Design the middle bone of a robot finger, 800 a year, for dry indoor use. From its first hinge as origin, x runs to the tip and z to the back; the second hinge is at x = 22. Both neighbours have tongues 8.6 mm wide with 7.4 mm round ends, turn 90° toward the palm on 2 mm steel pins, each with one end knurled to 2.15 mm over 2 mm, and must stop when straight: the first link has its stop face at x = -6.2 and the tip at x = 24.6, both on the back's side of the hinges. Toward the palm, the first link's tongue reaches 6.3 mm from the line of the hinges and the tip 9.7 mm, where its tongue has a lobe for the pull cable, 4.2 mm in radius about (23.8, -5.6). A 0.7 mm pull cable, at up to 66 N, comes from (-11, -1.4) and leaves for the tip at (23.8, -9.5); it must not spring out toward the palm when the finger bends. A doubled coupling cable, at up to 175 N in its two strands together, crosses from the palm side of a 3.3 mm radius drum on the first hinge to the back of an equal one on the second, 1.5 mm to one side. A 4.2 mm return spring, 7.4 N at most, comes from (-30, 4.4) and needs an anchor above the first hinge. The tip's pad, 15 mm past the second hinge, bears 12 N. The finger may be 17 mm wide.

Two tongues call for a fork at each end. At 14.8 mm overall, with 9.2 mm gaps, the cheeks are 2.8 mm thick and leave 0.3 mm of play beside each tongue. The link is printed solid in PLA on its back, so bending runs along the layers. Both cheeks are reamed to 1.99 mm in one stroke, which keeps the pin holes in line and lets them grip.

A short web joins the forks. Across its palm side stands a rounded bar, 4 mm long, and the pull cable runs behind it in a 2 mm channel, so it cannot bow outward. A slanted, flared channel lets the coupling cable cross.

The spring's pin sits at (-4.1, 4.9), with a notch in which the spring's hook is drawn past it. That hole is the weak spot: by estimate, 12 N on the tip leaves less than the usual margin of 1.5 beside it, so it is to be tested first.

The model, in CadQuery:

```python
"""Middle link."""

import cadquery as cq

PIN_D = 2
PIN_TIGHT = 1.99
LEAD_IN, SPOT_D = 0.3, 3.2  # each pin enters by a chamfer, and the ram stops on the spot face round it
SIDE_PLAY = 0.3  # beside each hinge cheek
CABLE_SLOT = 1.4
COUPLING_SLOT = 1.6  # the doubled coupling cable runs on equal drums close beside the pull cable
COUPLING_Y = (CABLE_SLOT + COUPLING_SLOT) / 2
COUPLING_FLARE = 3.7
SPRING_WIRE, SPRING_OUTER, SPRING_HOOK = 0.5, 4.2, 1.7
HOOK_NOTCH = 1.4
SPRING_SLOT = SPRING_OUTER + 0.4
FLEX = 90  # of each joint; with all three of a finger bent alike, its tip meets the palm at 86 to 89
KNEE = -6.2  # the faces on which a straight middle link stops
TONGUE, HUB, DRUM = 8.6, 3.7, 3.3
MIDDLE, HALF, DEPTH = 22, 7.4, 9.7
BACKS = (6, 4.7)
ARCH = [(6.4, -7.3), (8.8, -10.3), (11.4, -10.3), (14.7, -3.8)]
GUIDE = (10, -9.6)
SIDE, HINGE_PIN, SPRING_PIN = -1, 14, 12  # the side that the pins enter from, and their lengths
CATCH = (-4.1, 4.9)
CATCH_EAR, CATCH_EYE = 4.8, 4.1  # round the return spring's pin, at CATCH; a finger's thin back closes under it too, to carry the open stop
GUIDE_R = 2


def outline(points):
    """A polygon; a third number rounds that corner."""
    flat = [p[:2] for p in points]
    sketch = cq.Sketch().polygon(flat + flat[:1])
    for p in points:
        if len(p) == 3:
            corner = cq.selectors.NearestToPointSelector((p[0], p[1], 0))
            sketch = sketch.reset().vertices(corner).fillet(p[2]).reset()
    return sketch


def across(points, width):
    """A side profile (x, z), extruded evenly to both sides."""
    return cq.Workplane("XZ", origin=(0, width / 2, 0)).placeSketch(outline(points)).extrude(width)


def lengthwise(points, x0, x1):
    """A section (y, z), extruded from x0 to x1."""
    return cq.Workplane("YZ", origin=(x0, 0, 0)).placeSketch(outline(points)).extrude(x1 - x0)


def corners(u, v):
    return [(u[0], v[0]), (u[1], v[0]), (u[1], v[1]), (u[0], v[1])]


def hub(xz, d, width):
    """A round boss across a link."""
    return cq.Workplane("XZ", origin=(xz[0], width / 2, xz[1])).circle(d / 2).extrude(width)


def pin_hole(xz, length):
    """The hole of a pin that is pressed in until it lies evenly in its link, with its lead-in and spot face."""
    r, y = PIN_TIGHT / 2, SIDE * length / 2
    profile = [
        (0, y + SIDE * 6),
        (SPOT_D / 2, y + SIDE * 6),
        (SPOT_D / 2, y),
        (r + LEAD_IN, y),
        (r, y - SIDE * LEAD_IN),
        (r, -SIDE * 15),
        (0, -SIDE * 15),
    ]
    return (
        cq.Workplane("XY", origin=(xz[0], 0, xz[1]))
        .polyline(profile)
        .close()
        .revolve(360, (0, 0, 0), (0, 1, 0))
    )


def digit_section(half, back, crease, crown, depth):
    """Across a link: an arched back, a crease along each side and a half-round palm side."""
    return (
        cq.Sketch()
        .segment((half, half - depth), (half, crease))
        .segment((half, crease), (crown * half, back))
        .segment((crown * half, back), (-crown * half, back))
        .segment((-crown * half, back), (-half, crease))
        .segment((-half, crease), (-half, half - depth))
        .arc((-half, half - depth), (0, -depth), (half, half - depth))
        .assemble()
        .reset()
        .vertices(">Y")
        .fillet(0.45 * half)
        .reset()
    )


def half_round(half, depth, x0, x1, top):
    """A bar with a link's half-round palm side."""
    return lengthwise([(half, top), (-half, top), (-half, -depth, half - 0.3), (half, -depth, half - 0.3)], x0, x1)


cheek, gap, root = HUB + 0.1, TONGUE + 2 * SIDE_PLAY, ARCH[0][0] + 0.2
nose, ridge = 0.8 * HUB, BACKS[1] - 1.1
tip_shoulder = 0.7 * HUB  # where the cheeks of the middle link stop the tip when it is straight
shoulder = [
    (MIDDLE + x, z)
    for x, z in ((nose, 0.2 * nose), (tip_shoulder, 0.5 * nose), (tip_shoulder, ridge), (-cheek - 0.3, ridge), (-cheek - 0.3, 10))
]

near = digit_section(HALF, BACKS[0], 0.8, 0.72, 0.3 - ARCH[1][1])
far = digit_section(HALF, BACKS[1] - 0.2, 0.2, 0.72, 0.3 - ARCH[1][1])
link = (
    cq.Workplane("YZ", origin=(-7, 0, 0))
    .placeSketch(near, far.moved(cq.Location((0, 0, MIDDLE + 5 + 7))))
    .loft(ruled=True)
)
link = link.union(hub(CATCH, CATCH_EAR, SPRING_PIN))
link = link.intersect(
    across([(KNEE, 2.5), (-2.5, -4.3, 3), (0, -5.6), *ARCH, (MIDDLE + nose, -nose, nose), *shoulder, (KNEE, 10)], 30)
)
link = link.cut(across([(-8, -16), (root, -16), (root, -1.6), (0.75 * HUB, HUB + 0.3, 3), (-8, HUB + 0.3)], gap))
link = link.union(hub(CATCH, CATCH_EYE, SPRING_PIN))

# The spring's slot, and the notch in which its hook passes the pin
link = link.cut(across(corners((-8, CATCH[0] + 2.2), (0, 12)), SPRING_SLOT))
link = link.cut(
    across(corners((CATCH[0], CATCH[0] + PIN_D / 2 + SPRING_HOOK + SPRING_WIRE + 0.5), (0, 12)), HOOK_NOTCH)
)

reach = MIDDLE - DEPTH
link = link.cut(
    across(
        [
            (reach - 0.3, -cheek - 1),
            (MIDDLE + 6, -cheek - 1),
            (MIDDLE + 6, 8),
            (MIDDLE - cheek - 0.3, 8),
            (MIDDLE - cheek - 0.3, 3),
            (reach - 0.3, 3, 2),
        ],
        gap,
    )
)
link = link.cut(
    half_round(HALF + 0.3, DEPTH, cheek + 0.2, 20, 2)
    .rotate((0, 0, 0), (0, 1, 0), FLEX)
    .translate((MIDDLE, 0, 0))
)

# Ways of the pull cable, over a rounded guide, and of the coupling cable
x, top = GUIDE[0], GUIDE[1] + GUIDE_R
link = link.cut(
    across(
        [
            (0, 0),
            (0, -20),
            (x - GUIDE_R, -20),
            (x - GUIDE_R, top, 1.9),
            (x + GUIDE_R, top, 1.9),
            (x + GUIDE_R, -20),
            (MIDDLE, -20),
            (MIDDLE, 0),
        ],
        2,
    )
)
link = link.cut(
    across(
        [(0, -DRUM - COUPLING_FLARE), (MIDDLE, DRUM - 0.5), (MIDDLE, DRUM), (0.8 * MIDDLE, DRUM - 0.3), (0, 0.6 - DRUM)],
        2 * COUPLING_Y + COUPLING_SLOT,
    )
)

for xz, length in (((0, 0), HINGE_PIN), ((MIDDLE, 0), HINGE_PIN), (CATCH, SPRING_PIN)):
    link = link.cut(pin_hole(xz, length))

result = link
```
